Each of a bag gripper's two jaws swings on a shaft; 600 shafts are needed a year. From the shaft's middle, two pillow blocks with 20 mm bores stand at ±146 mm, their inner rings reaching from 133 to 164. Two swing arms, 15 mm thick with 20 mm bores, sit at ±183 and carry the bag's ladder. A lever 15 mm thick sits in the middle and is held by an air cylinder 95 mm from the axis. At full swing the bag puts 116 N m on the jaw: all of it passes through the lever, and half through each arm. Nothing may slip on the shaft. It works uncovered in dusty, sometimes damp air.

The lever's pull is 116 / 0.095 = 1.22 kN midway between bearings 292 mm apart, which bends the shaft with 89 N m exactly where it must be drilled for a pin. At 20 mm diameter with an 8 mm hole, that would be about 350 MPa. At 25 mm it is 127.

So I take 25 mm bright bar of 420 stainless and turn a 20 mm journal on each end. The thick part is 260 mm long and stops 3 mm short of the bearing rings. The lever slides on over a journal.

Cross holes take pins that can't slip: 8 mm for the lever, 6 mm for each arm, which carries half the torque. They are drilled in one jig, so both arms line up. At 400 mm long, the shaft ends 9.5 mm beyond the arms.

The model, in CadQuery:

```python
"""Jaw shaft."""

import cadquery as cq

SHAFT_D = 20
SHAFT_LEN = 400
SWING_AT = 183
CROSS_PIN = 6
SHAFT_MID_D, SHAFT_MID_LEN, LEVER_PIN = 25, 260, 8  # the lever drives both swing arms, so its pin and the shaft between the journals are thicker

SHAFT_PINS, SHAFT_PLAY, SHAFT_CHAMFER = (-SWING_AT, SWING_AT), 0.02, 1


def rod(d, length):
    """A round bar about Z, centred on the origin, with both ends chamfered."""
    return (
        cq.Workplane("XY")
        .circle(d / 2)
        .extrude(length / 2, both=True)
        .faces("<Z or >Z")
        .edges()
        .chamfer(SHAFT_CHAMFER)
    )


cross_holes = (
    cq.Workplane("YZ")
    .pushPoints([(0, z) for z in SHAFT_PINS])
    .circle(CROSS_PIN / 2)
    .extrude(SHAFT_D, both=True)
)
lever_hole = cq.Workplane("YZ").circle(LEVER_PIN / 2).extrude(SHAFT_MID_D, both=True)

result = (
    rod(SHAFT_D - SHAFT_PLAY, SHAFT_LEN)
    .union(rod(SHAFT_MID_D - SHAFT_PLAY, SHAFT_MID_LEN))
    .cut(cross_holes)
    .cut(lever_hole)
)
```
